Three cast pads surround the vertical shaft at a robot's nose. Bridge them with a piece that steadies the shaft and catches it if it drops. Zero is the pads' top face on the shaft's axis, +x forward.

Pads: (0, 53), (0, −53) and (53, 0), each with an M6 thread. The first two also hold bushes, 8 mm across, standing 3 mm out.

A 6808 bearing (40 × 52 × 7) stands with its lower face at height 32. It carries a nut 40 mm across that reaches below the pads' level. A steel cap closes it from above: 51.9 mm spigot, rim seated at 41, four M3 on a 59 mm circle.

Sideways the bearing gives up to 1.7 kN. A falling load lands on the cap; allow 20 kN, to be confirmed by test. Another casting stands 34 mm behind the axis. It comes off for belt changes and must realign the shaft. 300 a year.

The drop sizes the section, the bearing sets the accuracy. Milling from 6061-T6 gives both without a pattern.

A 66 mm boss rises to 41 mm and holds the bearing in a 52.02 mm bore, on a shoulder 2 mm wide, with retaining compound. It stays 1 mm clear of the casting behind. A plate 25 mm thick joins the boss to all three pads.

A centred blow goes to the two side pads, 10 kN each. Half the cap's rim acts about 19 mm from the middle, so the bracket bends with 10 × 34 = 340 N·m. Counting only the two 9 mm walls beside the bore, 32 high, that is 340,000 / 3,072 = 111 MPa, against a yield of about 275. The front pad keeps the bracket from rocking along the arm.

Both bush holes are 8.01 mm. One opens at the bottom into a slot 1 mm longer, pointing at the other, so the bracket drops on easily and the shaft comes back into line.

The model, in build123d:

```python
"""Stop bracket. Bridges the nose on three pads and two dowel bushes; the upper spline nut's bearing stands on its shoulder.

Heights count from the robot's mounting face: the pads' top face, zero in the brief, is z = 479 here."""

from math import asin, atan2, cos, degrees, hypot, radians, sin
from typing import NamedTuple
from build123d import *

UP = (0, 0, 1)
CUT = Mode.SUBTRACT
PITCH = {3: 0.5, 4: 0.7, 5: 0.8, 6: 1, 8: 1.25, 12: 1.75}
CLEAR = {3: 3.4, 4: 4.5, 5: 5.5, 6: 6.6, 8: 9, 12: 14}
SINK = {3: 6.5, 4: 8, 5: 10, 6: 11, 8: 15}
BOND = 0.02
LEAD_IN = 0.5


class Holes(NamedTuple):
    """Like holes: their mouths, the way those face, and their sizes. A pitch makes them tapped."""
    at: list
    way: tuple
    d: float
    depth: float
    through: bool = True
    pitch: float = 0
    sink: tuple = (0, 0)
    reamed: bool = False


def tapped(m, at, way, depth, through=False, pitch=0):
    return Holes(at, way, m, depth, through, pitch or PITCH[m])


def clear(m, at, way, depth, sunk=0):
    return Holes(at, way, CLEAR[m], depth, sink=(SINK[m], sunk) if sunk else (0, 0))


def polar(r, angle, x=0, y=0):
    return x + r * cos(radians(angle)), y + r * sin(radians(angle))


def ring(pcd, count, start=0, x=0, y=0):
    return [polar(pcd / 2, start + 360 * k / count, x, y) for k in range(count)]


def pairs(xs, y):
    return [(x, side * y) for x in xs for side in (1, -1)]


def level(points, z):
    return [(x, y, z) for x, y in points]


PAD_Y = 53
BED_BUSH = (6.3, 8, 9)
BUSH_ROOM = 3.5
BUSH_TRAVEL = 1
STOP_Z = 479
STOP_FACE = 520
STOP_BOSS = 66
STOP_EAR = 15
STOP_EAR_T = 25
STOP_EARS = [*pairs([0], PAD_Y), (PAD_Y, 0)]  # two on dowel bushes; the third keeps the bracket from rocking along the arm
STEADY_BEARING = (40, 52, 7)
STEADY_SEAT = 511
STEADY_SCREWS = ring(59, 4, 45)
STOP_HOLES = dict(dowels=Holes(level(STOP_EARS[:2], STOP_Z + STOP_EAR_T), UP, BED_BUSH[1] + 0.01, STOP_EAR_T, reamed=True),
                  front=clear(6, level(STOP_EARS[2:], STOP_Z + STOP_EAR_T), UP, STOP_EAR_T),
                  cap=tapped(3, level(STEADY_SCREWS, STOP_FACE), UP, 9))


def chamfered(profile):
    """A profile's corners; one with a third number is chamfered by that much."""
    points = []
    for before, (r, z, *size), after in zip(profile[-1:] + profile, profile, profile[1:] + profile):
        for other in (before, after) if size else ():
            far = hypot(other[0] - r, other[1] - z)
            if size[0] < far:
                points.append((r + (other[0] - r) * size[0] / far, z + (other[1] - z) * size[0] / far))
        points += [] if size else [(r, z)]
    return points


def polygon(points, plane=Plane.XY):
    face = Face(Wire.make_polygon(points))
    return plane * (face if face.normal_at().Z > 0 else -face)


def turn(profile, mode=Mode.ADD, at=Pos()):
    """Revolves a profile of (radius, z) about the z axis of at."""
    revolve(at * polygon(chamfered(profile), Plane.XZ), Axis.Z.located(at), mode=mode)


def disc(d, z0, z1, at=((0, 0),), mode=Mode.ADD, plane=Plane.XY, taper=0):
    extrude([plane * Pos(x, y, z0) * Face(Wire.make_circle(d / 2)) for x, y in at], z1 - z0, taper=taper, mode=mode)


def slab(face, z0, z1, mode=Mode.ADD, plane=Plane.XY, taper=0):
    extrude(plane * Pos(0, 0, z0) * face, z1 - z0, taper=taper, mode=mode)


def stadium(r0, r1, length):
    """Two circles, at x = 0 and x = length, and their tangents."""
    angle = 90 - degrees(asin((r0 - r1) / length))
    a, b, c, d = polar(r0, angle), polar(r0, -angle), polar(r1, -angle, length), polar(r1, angle, length)
    return Face(Wire([Edge.make_three_point_arc(a, (-r0, 0), b), Edge.make_line(b, c), Edge.make_three_point_arc(c, (length + r1, 0), d), Edge.make_line(d, a)]))


def obround(w, length):
    return Pos((w - length) / 2, 0) * stadium(w / 2, w / 2, length - w)


def mouths(holes, lift=0):
    return [Location(Plane(p, z_dir=holes.way)) * Pos(0, 0, lift) for p in holes.at]


def tap_drill(holes):
    return round(holes.d - holes.pitch + 0.001, 1)


def drill(*groups):
    for h in groups:
        steps = [h.sink] * bool(h.sink[0]) + [(h.d, h.depth)]
        if not h.through and (h.pitch or h.reamed):
            steps.append((tap_drill(h), h.depth + 3 * h.pitch) if h.pitch else (h.d - 0.2, h.depth + 1))
        for d, depth in steps:
            extrude([place * Face(Wire.make_circle(d / 2)) for place in mouths(h)], -depth, mode=CUT)


def seat(d, mouth, floor, at=Pos()):
    """A bore with a lead-in at its mouth."""
    inward = LEAD_IN if floor > mouth else -LEAD_IN
    turn([(0, mouth), (d / 2 + LEAD_IN, mouth), (d / 2, mouth + inward), (d / 2, floor), (0, floor)], CUT, at)


def along(a, b):
    """Where a sketch lies that runs from a toward b."""
    return Pos(a) * Rot(0, 0, degrees(atan2(b[1] - a[1], b[0] - a[0])))


STEADY_SHOULDER = STEADY_BEARING[1] - 4

with BuildPart() as bracket:
    for angle in (90, -90):
        slab(Rot(0, 0, angle) * stadium(STOP_BOSS / 2, STOP_EAR / 2, PAD_Y), STOP_Z, STOP_Z + STOP_EAR_T)
    slab(Face(polygon(STOP_EARS).outer_wire().offset_2d(STOP_EAR / 2)), STOP_Z, STOP_Z + STOP_EAR_T)
    disc(STOP_BOSS, STOP_Z + STOP_EAR_T, STOP_FACE)
    seat(STEADY_BEARING[1] + BOND, STOP_FACE, STEADY_SEAT)
    disc(STEADY_SHOULDER, STOP_Z, STEADY_SEAT, mode=CUT)
    slab(along((0, -PAD_Y), (0, PAD_Y)) * obround(STOP_HOLES["dowels"].d, STOP_HOLES["dowels"].d + BUSH_TRAVEL), STOP_Z, STOP_Z + BUSH_ROOM, CUT)
    drill(*STOP_HOLES.values())

result = bracket.part
```
